Behind a robot's elbow the cables turn round and enter the forearm, and a lid must close that space against wash water. The casting's face is 140 mm tall and 103 mm wide, with 12 mm corners and four M4 threads at 62 mm above and below and 44 mm to either side of its centre. A cable bundle 13 mm thick leaves a tube 20 mm above the centre, turns back on itself and stands about 35 mm out of the face near the middle. A pulley stands 12 mm out, 38 mm above the centre. The plugs of a motor's leads lie 45 and 57 mm below the centre, their middles about 12 and 9 mm out. A gasket takes up 0.8 mm. One is needed per robot, 4,000 a year.

Depth is needed where the cables turn, and little at the edges, so the lid is a hump and not a box. Its back slopes gently, from about 21 mm high at the lower edge, to some 42 mm a little above the centre. From there it falls at 35° to 12 mm at the upper edge, still clear of the pulley. A 45 mm radius joins the two slopes, and the other outer edges are rounded at 9 mm.

A stiff shell of this shape, 4,000 times a year, suits pressure die casting in A380. The wall is 2.5 mm, or 2.1 mm round the screws' notches, and the sides have 2° of draft, so it leaves the die straight. Afterwards only the rim is faced, to lie flat on the gasket.

The four screws bear on 8 mm seats at the bottom of notches cut in from the edge, which keeps their heads inside the outline and within reach of a straight driver.

The model, in CadQuery:

```python
"""Elbow cover. The origin is the centre of its rim; x points up the casting's face, and z out of it."""

import math
import cadquery as cq

COVER_WALL = 2.5
CLEARANCE = {2.5: 2.9, 3: 3.4, 4: 4.5, 5: 5.5, 10: 11}


def corners(x, y, centre=(0, 0)):
    return [(centre[0] + i * x, centre[1] + j * y) for i, j in ((1, 1), (-1, 1), (-1, -1), (1, -1))]


ELBOW_TOP = 83
ELBOW_BOTTOM = -55
ELBOW_EDGE = 10
ELBOW_REAR = -55
ELBOW_SLANT = 15
ELBOW_COVER, ELBOW_COVER_BACK, ELBOW_COVER_SCREWS = (140, 103), -90, corners(62, 44)


def back(x, y=0, z=0):
    return cq.Location(cq.Plane((x, y, z), (0, 0, 1), (-1, 0, 0)))


ELBOW_BACK = (
    back(ELBOW_REAR)
    * cq.Location((0, 0, 0), (0, 1, 0), ELBOW_SLANT)
    * cq.Location(((ELBOW_TOP + ELBOW_BOTTOM) / 2 + 1, 0, 0))
)


def elbow_outline(inset=0):
    return (
        cq.Sketch()
        .rect(ELBOW_COVER[0] - 2 * inset, ELBOW_COVER[1] - 2 * inset)
        .vertices()
        .fillet(ELBOW_EDGE + 2 - inset)
    )


COVER_SEAT = 8


def above(location):
    """Everything on the outer side of a plane."""
    return cq.Workplane(cq.Plane(location)).rect(300, 300).extrude(100)


def notch(point, toward, width, z, height):
    """A round-ended slot from a screw outward, wider at its top."""
    return (
        cq.Workplane("XY", origin=(*point, z))
        .transformed(rotate=(0, 0, toward))
        .center(8, 0)
        .slot2D(16 + width, width)
        .extrude(height, taper=-2)
    )


def elbow_body(wall):
    """Deepest where the cables turn into the forearm."""
    crown = ELBOW_BACK.inverse * back(ELBOW_COVER_BACK + wall)
    slope = cq.Location((ELBOW_COVER[0] / 2, 0, 12), (0, 1, 0), 35) * cq.Location((0, 0, -wall))
    return (
        cq.Workplane("XY")
        .placeSketch(elbow_outline(wall))
        .extrude(60, taper=2)
        .cut(above(crown))
        .cut(above(slope))
        .edges(">Z")
        .fillet(45 - wall)
        .edges()
        .filter(
            lambda e: e.BoundingBox().zmin > 1
            and (abs(e.Center().y) > 1 or abs(e.Center().x) > ELBOW_COVER[0] / 2 - 6)
        )
        .fillet(9 - wall)
    )


def way_out(point):
    """The direction from a screw to the nearest point of the rim, which is on its rounded corner."""
    x, y = (size / 2 - ELBOW_EDGE - 2 for size in ELBOW_COVER)
    return math.degrees(math.atan2(point[1] - math.copysign(y, point[1]), point[0] - math.copysign(x, point[0])))


size = 4
solid = elbow_body(0)
hollow = elbow_body(COVER_WALL)
for point in ELBOW_COVER_SCREWS:
    way = way_out(point)
    hole = cq.Workplane("XY", origin=(*point, 0)).circle(CLEARANCE[size] / 2).extrude(COVER_SEAT, taper=-2)
    solid = solid.cut(notch(point, way, 2 * size + 0.4, COVER_SEAT, 50)).cut(hole)
    hollow = hollow.cut(notch(point, way, 2 * size + 4, -1, 60))

result = solid.cut(hollow)
```
